A belt wheel in a robot's arm needs an axle that stands still while the wheel turns on two ball bearings.

Measured along the axle from the wheel's middle: the bearings have a 12 mm bore, are 8 wide and are centred at ±15. Spacers fill the rest up to the bracket's cheeks, which reach from 22 to 46 on each side. The holes in the cheeks are 12.01 mm. A set screw in one cheek, at −34, bears on the axle.

The belt loads the wheel with up to 2.1 kN across the axle. It must come out from one side, with the bracket still on the arm, and must not work loose if the set screw does. 800 a year; dry, with some oil mist.

Each bearing passes on 1,050 N, 7 mm from the cheek's face. In a 12 mm pin that bends with 1,050 × 7/170 = 43 N/mm², so plain C45 bar is ample and needs no hardening. The inner rings don't turn on it.

The diameter is 11.99: it slides through cheeks, spacers and bearings by hand, with little play. A head 18 across and 4 thick stops it at one cheek. At the other, a groove 9 mm in diameter and 1.15 wide begins 0.2 outside the cheek's outer face, at −46.2, and takes a standard snap-on clip. So the pin stays in even if the set screw loosens, and it draws out toward its head once the clip is off and the set screw is slackened half a turn.

The set screw marks the unhardened steel, and on a plain pin a burr over 0.01 mm high would jam in the bearings. So the screw bears in a turned relief 11.5 in diameter and 6 wide, centred at −34, which puts the mark about 0.25 below the surface. The relief is narrower than the bearings, so their rings can't drop into it, and its ends slope at 45° to let the narrow spacers ride over them. The clip is 1.1 thick. In a groove level with the cheek it would have only 0.05 mm of play over the 92 mm across the cheeks, and wouldn't go in where they come out 0.1 too wide. The 0.2 makes that play 0.25, so cheeks and pin may each be 0.1 out.

Beyond the groove 3.65 mm of pin remains to back the clip. Both ends have 0.8 chamfers, and the tip's leads the pin through the rings. Turning makes it all from bar.

The model, in CadQuery:

```python
"""Sheave pin."""

import cadquery as cq

CLIP = (9, 18.5, 1.1)
G6 = -0.01
PIN_EDGE = 0.8
YOKE_X = (22, 46)
SHEAVE_PIN_D = 12 + G6
SHEAVE_PIN_HEAD = (18, 4)
SHEAVE_PIN_TIP = 5
CLIP_ROOM = 0.2  # from the cheek's outer face to the groove, for what milling and turning vary
LOCK_RELIEF = (11.5, 6)  # diameter and width, where the set screw bears


reach = YOKE_X[1]
head_d, head_height = SHEAVE_PIN_HEAD
head = cq.Workplane("XY").workplane(offset=reach).circle(head_d / 2).extrude(head_height)
pin = (
    cq.Workplane("XY")
    .workplane(offset=-reach - SHEAVE_PIN_TIP)
    .circle(SHEAVE_PIN_D / 2)
    .extrude(2 * reach + SHEAVE_PIN_TIP)
    .union(head)
    .faces("<Z or >Z")
    .edges()
    .chamfer(PIN_EDGE)
)

# groove for a DIN 6799 clip
groove = (
    cq.Workplane("XY")
    .workplane(offset=-reach - CLIP_ROOM)
    .circle(SHEAVE_PIN_D)
    .circle(CLIP[0] / 2)
    .extrude(-CLIP[2] - 0.05)
)

# relief for the set screw's mark, with ends at 45 degrees
floor, half, lock = LOCK_RELIEF[0] / 2, LOCK_RELIEF[1] / 2, -sum(YOKE_X) / 2
relief = (
    cq.Workplane("XZ")
    .polyline([
        (floor, lock - half),
        (floor + 1, lock - half - 1),
        (floor + 1, lock + half + 1),
        (floor, lock + half),
    ])
    .close()
    .revolve(360, (0, 0, 0), (0, 1, 0))
)

result = pin.cut(groove).cut(relief)
```
